Two moulded halves of a robot's ring float meet with a 4 mm gap, and a part on each side has to hold them together in water and sun, 1,000 a year. From the middle of the gap, each half offers four M5 threads in its flat top, 24 mm either side of the centre line and 42 and 97 mm from the gap's middle, and the flat reaches 50 mm to each side and runs from 32 to 125 mm along, as the halves' facing edges are rounded to a 30 mm radius, which leaves room under the plate's middle; the moulding's scatter can shift each half's threads by 1.8 mm across and 0.5 mm along. When two people lift the float, 7.5 N m bends each joint, and twice that in a jolt; dealers also want an M5 fixing point in the middle for accessories.

A flat plate over the gap does the job, and flat parts in this number are cut by laser. I choose 5052-H32, which resists wet mud well, 3 mm thick and anodised.

The plate measures 84 x 226 mm with rounded corners, so it stays on the flat. The eight screw holes are slots of 10 x 6 mm that lie across. With M5 screws they give 2.5 mm either way across and 0.5 mm along, which covers the scatter of the halves.

The middle has a 6.4 mm hole for a pressed-in M5 nut. The plate is weakest across the inner slots, which leave 64 mm of its width: 7,500 / (64 x 3² / 6) = 78 MPa, and 156 MPa in a jolt, against a yield of about 190 MPa.

CAD program (CadQuery, mm):

```python
"""Joint plate."""

import cadquery as cq

CLINCH_HOLE = {3: 4.2, 4: 5.4, 5: 6.4}
JOINT_W = 84
JOINT_L = 226
JOINT_T = 3
JOINT_CORNER = 10
JOINT_HOLES = [(x, y) for x in (-24, 24) for y in (-97, -42, 42, 97)]
FLOAT_CLEAR = 6
JOINT_SLOT = 10

plate = (
    cq.Workplane("XY")
    .rect(JOINT_W, JOINT_L)
    .extrude(JOINT_T)
    .edges("|Z")
    .fillet(JOINT_CORNER)
)
slots = (
    cq.Workplane("XY")
    .pushPoints(JOINT_HOLES)
    .slot2D(JOINT_SLOT, FLOAT_CLEAR)
    .extrude(JOINT_T)
)
# for the pressed-in M5 nut that takes accessories
nut_hole = cq.Workplane("XY").circle(CLINCH_HOLE[5] / 2).extrude(JOINT_T)

result = plate.cut(slots).cut(nut_hole)
```
